The inner half of a toy gearbox must close the gears in, carry the motor and give two wheel axles their inner bearings. x and y start at the output axis, y up; z runs inward from the gearbox's outer face.

- It seats on a case 34.6 mm wide, from y −12.8 to 33.8, at z 16.6. Four 2.2 mm screws enter at (±12.3, −7.8), (12.3, 28.8) and (1.5, 28.8).
- It supports a 5.3 mm output journal at (0, 0) and 2 mm pins at (5.9, 11.0) and (−5.4, 13.4).
- Motor: 20 mm can, 15 mm over its flats (top and bottom), 25 mm long, with a 6 mm nose, at (−12.1, 22.7). It is fitted without screws.
- Axle tails of 3.2 mm turn at x ±31.5, y 0, with 10 N on each.
- The battery box has 4.2 mm holes facing up at x ±27, y −14.7, z 15.6.
- Below y 12.3 nothing may pass z 18.4.
- 4,000 needed yearly.

Below y 12.3 only 1.8 mm is free behind the joint, so the lid is a 1.4 mm plate there and its screw heads sink into counterbores. Bosses and ribs point toward the gears instead.

Two wings reach out to the axles. Each ends in a 6.4 mm bearing boss with a 3.4 mm bore, and a rib ties it to a flange along the lower edge. Two pegs under that flange plug into the battery box.

The motor sits in a saddle of four corners, 8 mm high. Two hooks run along its flats and catch behind the can with 0.75 mm of overlap. An arm 1.8 mm thick and 25 mm long bends that far at 1.5 × 1.8 × 0.75 / 25² = 0.3% strain, easy for ABS.

It is injection moulded. A window under each hook lets the mould form the catch without a slide. The hooks taper by 3° a side, because steel closes on steel along their edges.

The model, in build123d:

```python
"""Gear lid."""

from math import cos, radians, sin, tan
from build123d import *

DRAFT = 0.6
SHUT_OFF = 3  # the draft where the halves of a mould close on each other
LEAD_IN = 0.3
ON_TOP = (Align.CENTER, Align.CENTER, Align.MIN)
BELOW = (Align.CENTER, Align.CENTER, Align.MAX)
SIDES = (-1, 1)  # left, right
PITCH = 6.3
EDGE = 4.7  # from the case's outermost pitch line to its side
HOLE = 4.2
RIM = 1.1
PEG = HOLE + 0.08  # across its four narrow corners, which grip as crush ribs; brick moulds hold 0.02
PEG_FLATS = 3.5
PEG_LENGTH = 3.1
HOLES = 11
REACH = (HOLES - 1) / 2 * PITCH  # output axis to each wheel axle
AXLE_TAIL = 3.2
AXLE_PLAY = 0.2
END_FLOAT = 0.2
MODULE = 0.5
PINION_TEETH, WHEEL_TEETH, OUTPUT_TEETH = 10, 36, 40
STAGE_ANGLES = (62, 168, 126)  # output to second gear, second to first, first to motor
CASE_HALF, CASE_RADIUS = 2 * PITCH + EDGE, 2.2
CASE_BOTTOM = -12.8
CASE_TOP = 33.8
CASE_DEPTH = 16.6
CASE_WALL = 1.4
LID_FACE = CASE_DEPTH + CASE_WALL
CASE_SCREWS = {(-12.3, -7.8): 180, (12.3, -7.8): 0, (12.3, 28.8): 0, (1.5, 28.8): 90}  # the lid uses only the places; the angles serve the case
CASE_BOSS_TOP = 14.4
CASE_SCREW_SEAT = 16.1
LID_PILOT, LID_CLEARANCE, LID_COUNTERBORE = 6.9, 2.5, 4.5
LID_LOBE, LID_LOBE_SHIFT = (15.6, 19), 4  # it carries the motor's overhang
WING_ROOT, WING_BEARING = 7, (6.4, 4)  # a wing of the lid gives each axle its inner bearing: the boss's diameter and height
FOOT, FOOT_Y = (62, 1.6, 4), CASE_BOTTOM - 1.9  # the flange along the lid's lower edge, and its underside
FOOT_PEG_X, FOOT_PEG_Z = 27, 15.6  # two pegs under it tie this side to the battery box
GEAR_PIN, PIN_BOSS = 2, 4.2
PIN_SLIP = 0.1
WHEEL_FACE = 2.4
PINION_FACE = 5
SECOND_Z = 5.6
FIRST_Z = 8.6
JOURNAL, JOURNAL_PLAY, JOURNAL_BOSS = 5.3, 0.15, 7.8  # of the output wheel's shaft, in case and lid
LID_BEARING_Z = 13.6
MOTOR = (20, 15, 25)  # size 130: across, over the flats, long
MOTOR_NOSE = (6, 1.6)
SADDLE_HEIGHT, SADDLE_GAP, MOTOR_PLAY = 8, 9, 0.15
HOOK_WIDTH, HOOK_WALL, HOOK_BARB, HOOK_NOSE = 7.2, 1.8, 0.75, 2.2  # two tapered arms of the lid catch behind the can
HOOK_WINDOW = 3.4  # under each hook and as wide as its root, for the steel that forms it


def polar(r, angle, about=(0, 0)):
    return (about[0] + r * cos(radians(angle)), about[1] + r * sin(radians(angle)))


def level(z):
    return Plane.XY.offset(z)


def drafted(r, length):
    """A radius after that length of draft."""
    return r + length * tan(radians(DRAFT))


def lead_in_hole(d, depth=None):
    """The tool for a hole that goes down from z = 0, with a lead-in at its mouth."""
    with BuildPart() as tool:
        Cylinder(d / 2, depth or CASE_DEPTH, align=BELOW)
        Cone(d / 2, d / 2 + LEAD_IN / 2, LEAD_IN, align=BELOW)
    return tool.part


SECOND_AT = polar(MODULE * (OUTPUT_TEETH + PINION_TEETH) / 2, STAGE_ANGLES[0])
FIRST_AT = polar(MODULE * (WHEEL_TEETH + PINION_TEETH) / 2, STAGE_ANGLES[1], SECOND_AT)
MOTOR_AT = polar(MODULE * (WHEEL_TEETH + PINION_TEETH) / 2, STAGE_ANGLES[2], FIRST_AT)


def peg():
    """A square peg with round corners, along +x from the face that it stands on."""
    with BuildPart() as part:
        for x, less in ((PEG_LENGTH - 2 * LEAD_IN, 0), (PEG_LENGTH, 2 * LEAD_IN)):
            with BuildSketch(Plane.YZ.offset(x)):
                Circle((PEG - less) / 2)
                Rectangle(PEG_FLATS - less, PEG_FLATS - less, mode=Mode.INTERSECT)
        loft(ruled=True)
        extrude(faces().sort_by(Axis.X)[0], amount=PEG_LENGTH - 2 * LEAD_IN + RIM / 2)
    return part.part


def case_outline(top=CASE_TOP, inset=0.0, corner=CASE_RADIUS):
    with BuildSketch() as outline, Locations((0, (top + CASE_BOTTOM) / 2)):
        RectangleRounded(2 * (CASE_HALF - inset), top - CASE_BOTTOM - 2 * inset, corner)
    return outline.sketch


def motor_outline(more=0.0):
    with BuildSketch() as outline:
        Circle(MOTOR[0] / 2 + more)
        Rectangle(2 * MOTOR[0], MOTOR[1] + 2 * more, mode=Mode.INTERSECT)
    return outline.sketch


HOOK_CATCH = LID_FACE + MOTOR[2] + MOTOR_PLAY
HOOK_ROOT = drafted(MOTOR[1] / 2 + MOTOR_PLAY, HOOK_CATCH - LID_FACE)  # the arms lean in by their draft
HOOK_PLACES = [Location(MOTOR_AT, turn) for turn in (0, 180)]


def hook_outline():
    """A hook seen from the motor: its edges lean with the steel that shuts along them."""
    with BuildSketch(Plane.XZ) as outline, Locations((0, CASE_DEPTH)):
        Trapezoid(HOOK_WIDTH, HOOK_CATCH + HOOK_NOSE - CASE_DEPTH, 90 - SHUT_OFF, align=(Align.CENTER, Align.MIN))
    return outline.sketch


def hook_window():
    """The room under a hook, from the lid's joint face up to the catch, about the motor's axis."""
    outer, lean, outline = drafted(HOOK_ROOT, CASE_WALL), (HOOK_CATCH - CASE_DEPTH) * tan(radians(SHUT_OFF)), hook_outline()
    with BuildPart() as part:
        with BuildSketch(Plane.YZ):
            Polygon((outer - HOOK_WINDOW, CASE_DEPTH), (outer, CASE_DEPTH), (MOTOR[1] / 2 + MOTOR_PLAY, HOOK_CATCH), (outer - HOOK_WINDOW + lean, HOOK_CATCH), align=None)
        extrude(amount=HOOK_WIDTH, both=True)
        extrude(outline, amount=MOTOR[1], both=True, mode=Mode.INTERSECT)
    return part.part


def motor_hook():
    """An arm along the can's flat, with a ramp and a square catch, about the motor's axis."""
    barb, end, back, outline = MOTOR[1] / 2 - HOOK_BARB, HOOK_CATCH + HOOK_NOSE, HOOK_ROOT + HOOK_WALL, hook_outline()
    with BuildPart() as part:
        with BuildSketch(Plane.YZ):
            Polygon((HOOK_ROOT, LID_FACE), (back, LID_FACE), (drafted(back, LID_FACE - end), end), (MOTOR[1] / 2 + LEAD_IN, end),
                    (barb, HOOK_CATCH + 0.5), (barb, HOOK_CATCH), (MOTOR[1] / 2 + MOTOR_PLAY, HOOK_CATCH), align=None)
        extrude(amount=HOOK_WIDTH, both=True)
        extrude(outline, amount=MOTOR[1], both=True, mode=Mode.INTERSECT)
    return part.part


plate, can, saddle = case_outline(), motor_outline(MOTOR_PLAY), motor_outline(MOTOR_PLAY + CASE_WALL)
hook, window, one_peg = motor_hook(), hook_window(), peg()
bearings, half = [(side * REACH, 0) for side in SIDES], FOOT[0] / 2
with BuildPart() as part:
    with BuildSketch(level(CASE_DEPTH)):
        add(plate)
        with Locations((MOTOR_AT[0] - LID_LOBE_SHIFT, MOTOR_AT[1])):
            RectangleRounded(*LID_LOBE, LID_LOBE_SHIFT)
        wing = [(half, FOOT_Y), (half, WING_BEARING[0] / 2 - 0.5), (CASE_HALF, WING_ROOT)]
        Polygon(*wing, *[(-x, y) for x, y in wing[::-1]], align=None)
        with Locations(bearings):
            Circle(WING_BEARING[0] / 2)
    extrude(amount=CASE_WALL)
    with BuildSketch(level(CASE_DEPTH)):  # the foot, and a rib up to each axle's bearing
        with Locations((0, FOOT_Y)):
            Rectangle(*FOOT[:2], align=(Align.CENTER, Align.MIN))
            with GridLocations(FOOT[0] - CASE_WALL, 0, 2, 1):
                Rectangle(CASE_WALL, -FOOT_Y, align=(Align.CENTER, Align.MIN))
        with Locations(bearings):
            Circle(WING_BEARING[0] / 2)
    extrude(amount=-FOOT[2], taper=DRAFT)
    with Locations([Location((*at, CASE_DEPTH - WING_BEARING[1]), (180, 0, 0)) for at in bearings]):
        add(lead_in_hole(AXLE_TAIL + AXLE_PLAY), mode=Mode.SUBTRACT)
    with Locations([Location((side * FOOT_PEG_X, FOOT_Y, FOOT_PEG_Z), -90) for side in SIDES]):
        add(one_peg)
    with BuildSketch(level(LID_FACE)), Locations(MOTOR_AT):  # four corners that hold the can
        add(saddle)
        add(can, mode=Mode.SUBTRACT)
        Rectangle(2 * MOTOR[0], SADDLE_GAP, mode=Mode.SUBTRACT)
        Rectangle(HOOK_WIDTH + 2 * CASE_WALL, 2 * MOTOR[0], mode=Mode.SUBTRACT)
    extrude(amount=SADDLE_HEIGHT, taper=DRAFT)
    with Locations(HOOK_PLACES):
        add(window, mode=Mode.SUBTRACT)
        add(hook)
    with Locations([(*at, CASE_BOSS_TOP) for at in CASE_SCREWS]):  # these also pilot the lid in the case's corners
        Cone(LID_PILOT / 2 - LEAD_IN, LID_PILOT / 2, LEAD_IN, align=ON_TOP)
        with Locations((0, 0, LEAD_IN)):
            Cylinder(LID_PILOT / 2, CASE_DEPTH - CASE_BOSS_TOP - LEAD_IN, align=ON_TOP)
    with Locations([(*at, LID_FACE) for at in CASE_SCREWS]):
        CounterBoreHole(LID_CLEARANCE / 2, LID_COUNTERBORE / 2, LID_FACE - CASE_SCREW_SEAT, CASE_DEPTH)
    stack, pin_hole = PINION_FACE + WHEEL_FACE + END_FLOAT, GEAR_PIN + PIN_SLIP
    for at, tip, boss, bore, end in (((0, 0), LID_BEARING_Z, JOURNAL_BOSS, JOURNAL + JOURNAL_PLAY, CASE_DEPTH),
                                     (SECOND_AT, SECOND_Z + stack, PIN_BOSS, pin_hole, LID_FACE), (FIRST_AT, FIRST_Z + stack, PIN_BOSS, pin_hole, LID_FACE)):
        with Locations(Location((*at, tip), (180, 0, 0))):
            Cone(boss / 2, drafted(boss / 2, tip - CASE_DEPTH), CASE_DEPTH - tip, align=BELOW)
            add(lead_in_hole(bore, end - tip), mode=Mode.SUBTRACT)
    with Locations(Location((*SECOND_AT, CASE_DEPTH), STAGE_ANGLES[1])):  # the second pin's boss keeps only its far half, clear of the first wheel
        Box(PIN_BOSS, 2 * PIN_BOSS, PINION_FACE, align=(Align.MIN, Align.CENTER, Align.MAX), mode=Mode.SUBTRACT)
    with Locations(Location((*SECOND_AT, CASE_DEPTH), (180, 0, 0))):
        add(lead_in_hole(pin_hole), mode=Mode.SUBTRACT)
    with Locations((*MOTOR_AT, LID_FACE)):
        add(lead_in_hole(MOTOR_NOSE[0] + MOTOR_PLAY), mode=Mode.SUBTRACT)

result = part.part
```
